Needed: the block that joins a walking robot's foot plate to its ankle pin, ten a year.

All positions are from the ankle axis.
- The pin is a steel sleeve, 6.97 mm in diameter, held between two shin plates whose inner faces are 10.2 mm apart. The block can swing on it through about 40 degrees. Sideways tipping must stay under 0.2 degrees.
- The foot plate is 2 mm sheet with its top face 7 mm below the axis. It has countersunk M2 holes 5 mm ahead and 8.5 mm behind, for screws 5 mm long from below.
- A cushion stands on the plate from 8 mm ahead, and a slot in the plate begins 13 mm behind.
- Load: 20 N up or down at the pin, with 0.26 N m tipping the foot sideways.
- It runs dry and indoors, and should be light, as it is lifted at every step.

Tipping asks for the longest bore that the shins allow, so the block is 10 mm thick in the 10.2 mm gap. The bore is reamed to 7 mm at most: 0.03 mm of play over the 9.4 mm between its lead-ins is 0.18 degrees. A 7 mm H7 reamer may leave 7.015 mm, and 0.045 mm of play is 0.27 degrees, too much. So I use a 6.99 mm reamer, and pass bores from 6.985 to 7 mm.

I mill it from 6061 aluminium on a carrier, which is then faced off, because so small a block is hard to grip. The front is 7.5 mm ahead of the axis, 0.5 mm short of the cushion. Round the top and back of the bore 1.5 mm of metal remains, enough for 20 N.

The two screws stand either side of the bore. The rear one goes through a low foot, 3.5 mm high, that ends 12 mm behind the axis. The front one has a blind thread, 4 mm deep, so its drill stops about 1.1 mm from the bore. Each screw has 3 mm of thread.

Tipping about the 5 mm half width pulls 260 / 5 = 52 N, and the 20 N upward at the pin makes it 72 N, shared by both screws. A 2.2 mm radius eases the corner between the low foot and the body.

The model, in FreeCAD:

```python
"""Ankle lug, drawn on its side: z is the ankle axis, x runs back from it and y up."""

import FreeCAD as App
import Part
from FreeCAD import Vector
from math import radians, sqrt, tan

PITCH = {2: 0.4, 2.5: 0.45, 3: 0.5, 4: 0.7}
LEAD_IN = 0.3
THIGH_T = 10
PIN_D = 7
ANKLE_H = 9
SOLE_T = 2
LUG_R, LUG_TOE, LUG_HEEL, LUG_HEEL_H = 5, -7.5, 12, 3.5
LUG_SCREW_Y, LUG_TAP = (-5, 8.5), 4                 # either side of the bore; the front thread is blind


def tap_drill(d):
    return d - PITCH[d]


def drill_depth(d, thread):
    return thread + 3 * PITCH[d]


def tapped_hole(d, thread):
    """A blind thread that runs down from z = 0, with the tap drill's hole and point below it."""
    core, depth = tap_drill(d) / 2, drill_depth(d, thread)
    down = Vector(0, 0, -1)
    major = Part.makeCylinder(d / 2, thread, Vector(0, 0, 0), down)
    drill = Part.makeCylinder(core, depth, Vector(0, 0, 0), down)
    point = Part.makeCone(core, 0, core * tan(radians(31)), Vector(0, 0, -depth), down)
    return major.multiFuse([drill, point]).removeSplitter()


def seat(d, length):
    """A reamed or bored hole from z = 0 up, with a lead-in at each mouth."""
    r = d / 2
    bore = Part.makeCylinder(r, length - 2 * LEAD_IN, Vector(0, 0, LEAD_IN))
    bottom = Part.makeCone(r + LEAD_IN, r, LEAD_IN)
    top = Part.makeCone(r, r + LEAD_IN, LEAD_IN, Vector(0, 0, length - LEAD_IN))
    return bore.multiFuse([bottom, top]).removeSplitter()


LUG_H = ANKLE_H - SOLE_T


def lug_outline():
    fillet = 2.2
    heel_y = LUG_HEEL_H - LUG_H
    c = 1 / sqrt(2)
    toe_x = LUG_TOE + LUG_R
    edges = Part.makePolygon([
        Vector(LUG_TOE, 0, 0),
        Vector(LUG_TOE, -LUG_H, 0),
        Vector(LUG_HEEL, -LUG_H, 0),
        Vector(LUG_HEEL, heel_y, 0),
        Vector(LUG_R + fillet, heel_y, 0),
    ]).Edges
    edges += [
        Part.Arc(Vector(LUG_R + fillet, heel_y, 0),
                 Vector(LUG_R + fillet * (1 - c), heel_y + fillet * (1 - c), 0),
                 Vector(LUG_R, heel_y + fillet, 0)).toShape(),
        Part.LineSegment(Vector(LUG_R, heel_y + fillet, 0), Vector(LUG_R, 0, 0)).toShape(),
        Part.Arc(Vector(LUG_R, 0, 0), Vector(LUG_R * c, LUG_R * c, 0), Vector(0, LUG_R, 0)).toShape(),
        Part.LineSegment(Vector(0, LUG_R, 0), Vector(toe_x, LUG_R, 0)).toShape(),
        Part.Arc(Vector(toe_x, LUG_R, 0),
                 Vector(toe_x - LUG_R * c, LUG_R * c, 0),
                 Vector(LUG_TOE, 0, 0)).toShape(),
    ]
    return Part.Face(Part.Wire(edges))


lug = lug_outline().extrude(Vector(0, 0, THIGH_T))
lug = lug.cut(seat(PIN_D, THIGH_T))

front = tapped_hole(2, LUG_TAP)
front.Placement = App.Placement(Vector(LUG_SCREW_Y[0], -LUG_H, THIGH_T / 2),
                                App.Rotation(Vector(0, 0, 1), Vector(0, -1, 0)))
lug = lug.cut(front)
lug = lug.cut(Part.makeCylinder(2 / 2, LUG_H, Vector(LUG_SCREW_Y[1], -LUG_H, THIGH_T / 2), Vector(0, 1, 0)))

result = lug
Part.show(result)
```
